Spray nozzles hang below a drone's motor on a flexible silicone tube, so that they bend away when they hit something. This part connects that tube to the motor's lid.

- The lid's underside is flat out to a radius of 26 mm, where cooling ribs 2 mm high begin. It has three M3 threads, 7 mm deep, evenly spaced on a 17 mm radius.
- The silicone tube has a bore of 15.5 mm and an outside diameter of 25 mm. Its upper end sits 12 mm below the lid; the nozzles' 16 mm rod comes up inside it to 26 mm below that end.
- An M3 bolt crosses the tube 12 mm from that end and must hold it.
- Everything below weighs about 0.3 kg and sees up to 4.8 g, at full thrust with an empty tank, plus whatever side load the silicone passes on.
- Vibration, pesticide, sun.

6,000 a year.

The part is a flange with a spigot. The flange is 46 mm across and 4 mm thick, with three 3.4 mm holes. A 25 mm neck below it keeps the silicone's end clear of the screw heads, and its shoulder stops the tube 12 mm under the lid.

The spigot goes 24 mm into the tube, and ends 2 mm short of the rod. It tapers from 16.2 to 15.6 mm, so it starts easily and stretches the silicone most at the top. Grip alone might creep off under vibration, so a 3.2 mm cross hole takes the bolt.

Some 14 N of weight is nothing for PA6-GF30; stiffness and even walls decide the shape. It is cored from the flange's side with a stepped pin, which leaves a little over 3 mm in neck and spigot and avoids sink marks. It parts on the flange's face. A small flat on the flange's edge gives the gate a place, so its stub doesn't stand out. The cross hole is drilled in a jig, which saves a side core.

The model, in FreeCAD:

```python
"""Drop adapter. Z points up; the lid's underside, on which the flange lies, is at z = -28."""

import math
import FreeCAD as App
import Part
from FreeCAD import Vector

CORE_DRAFT = 0.6
LID_FOOT = -28
DROP_SCREW_R = 17
ROD_D = 16
ROOT_TOP = -40
ROOT_BOLT = 12


def sin(degrees):
    return math.sin(math.radians(degrees))


def cos(degrees):
    return math.cos(math.radians(degrees))


def tan(degrees):
    return math.tan(math.radians(degrees))


def outline(points):
    """A polygon of (x, z) points on the XZ plane."""
    corners = [Vector(x, 0, z) for x, z in points]
    return Part.Face(Part.makePolygon(corners + corners[:1]))


def post(d, start, end):
    """A round boss or core from start to end."""
    along = Vector(*end) - Vector(*start)
    return Part.makeCylinder(d / 2, along.Length, Vector(*start), along)


def turned(profile):
    """A profile of (radius, distance along the axis), revolved."""
    return outline(profile).revolve(Vector(0, 0, 0), Vector(0, 0, 1), 360)


def circle(r, count, first=0):
    return [(r * cos(first + 360 * k / count), r * sin(first + 360 * k / count)) for k in range(count)]


def holes(points, d, start, end):
    return [post(d, (x, y, start), (x, y, end)) for x, y in points]


def adapter_moulding():
    spigot = ROOT_TOP - 2 * ROOT_BOLT
    body = turned([(9.3, LID_FOOT), (23, LID_FOOT), (22.8, LID_FOOT - 4), (12.8, LID_FOOT - 4), (12.5, ROOT_TOP), (ROD_D / 2 + 0.1, ROOT_TOP), (ROD_D / 2 - 0.2, spigot), (4.4, spigot), (4.8, ROOT_TOP + 3), (9.1, ROOT_TOP + 3.2)])
    flat = outline([(-30, LID_FOOT), (-22.5, LID_FOOT), (-22.5 + 5 * tan(CORE_DRAFT), LID_FOOT - 5), (-30, LID_FOOT - 5)])
    flat.translate(Vector(0, -10, 0))
    body = body.cut(flat.extrude(Vector(0, 20, 0)))  # a flat for the gate
    return body.cut(holes(circle(DROP_SCREW_R, 3), 3.4, LID_FOOT, LID_FOOT - 4))


adapter = adapter_moulding()
adapter = adapter.cut(post(3.2, (0, -12, ROOT_TOP - ROOT_BOLT), (0, 12, ROOT_TOP - ROOT_BOLT)))

result = adapter
Part.show(result)
```
